Each end of a battery pack needs a terminal where a wire is soldered on. The terminal sits outside the polypropylene tray's end wall, under a 2 mm rivet that is rolled over on it to 3 mm across and 0.3 mm high. From the rivet's centre, the tray's underside is 7.05 mm below, and the 26 AWG lead, 1 mm over its insulation, runs 9.35 mm below.

The wall's recess is 0.6 mm deep. It is 5.4 mm round at the rivet and continues down to the underside as a 3 mm wide channel. Current is 0.5 A, with moments of 1.9 A. The tray softens under a soldering iron. Two per pack make 120,000 a year.

The joint must lie away from the plastic and level with the lead, so the terminal is a ring with a long tail. It is stamped from 0.3 mm C260 brass and tinned, so that solder takes quickly.

The ring is 5 mm across with a 2.1 mm hole for the rivet. At 0.3 mm thick, tag and rolled rivet together just fill the 0.6 mm recess.

The tail is 2.6 mm wide. It lies in the channel with 0.2 mm on each side, which also keeps the tag from turning on its single rivet. It carries a 1 mm eye 9.35 mm below the rivet, so 2.3 mm under the tray, straight in line with the lead. The stripped strands pass through the eye and hold before the solder sets. The lead can be soldered before the tag is riveted in, and then no heat reaches the tray at all.

Radii of 0.5 mm join ring and tail, where bending would start a crack.

The part in FreeCAD (millimetres):

```python
"""Solder tag."""

import math

import FreeCAD as App
import Part
from FreeCAD import Vector

CELL_D = 10.5
CELL_SEAT = 1.8
CELL_Z = CELL_SEAT + CELL_D / 2
RIVET_HOLE = 2.1
STRIP_T, STRIP_W, TAG_TAIL_W, WIRE_HOLE = 0.3, 5, 2.6, 1
LEAD_DROP = 2.3  # the tags' eyes stand free this far under the floor, where the leads run
TAG_TAIL_L = CELL_Z + LEAD_DROP


def tag_outline():
    r, w, f = STRIP_W / 2, TAG_TAIL_W / 2, 0.5

    # centre of the right neck fillet, tangent to the round head and the tail's side
    cx = w + f
    cy = -math.sqrt((r + f) ** 2 - cx**2)
    hx, hy = cx * r / (r + f), cy * r / (r + f)
    a = (math.atan2(-cy, -cx) + math.pi) / 2
    mx, my = cx + f * math.cos(a), cy + f * math.sin(a)

    edges = [
        Part.Arc(Vector(hx, hy, 0), Vector(0, r, 0), Vector(-hx, hy, 0)).toShape(),
        Part.Arc(Vector(-hx, hy, 0), Vector(-mx, my, 0), Vector(-w, cy, 0)).toShape(),
        Part.LineSegment(Vector(-w, cy, 0), Vector(-w, -TAG_TAIL_L, 0)).toShape(),
        Part.Arc(
            Vector(-w, -TAG_TAIL_L, 0),
            Vector(0, -TAG_TAIL_L - w, 0),
            Vector(w, -TAG_TAIL_L, 0),
        ).toShape(),
        Part.LineSegment(Vector(w, -TAG_TAIL_L, 0), Vector(w, cy, 0)).toShape(),
        Part.Arc(Vector(w, cy, 0), Vector(mx, my, 0), Vector(hx, hy, 0)).toShape(),
    ]
    return Part.Face(Part.Wire(edges))


tag = tag_outline().extrude(Vector(0, 0, STRIP_T))
tag = tag.cut(Part.makeCylinder(RIVET_HOLE / 2, STRIP_T + 2, Vector(0, 0, -1)))
tag = tag.cut(Part.makeCylinder(WIRE_HOLE / 2, STRIP_T + 2, Vector(0, -TAG_TAIL_L, -1)))

result = tag
Part.show(result)
```
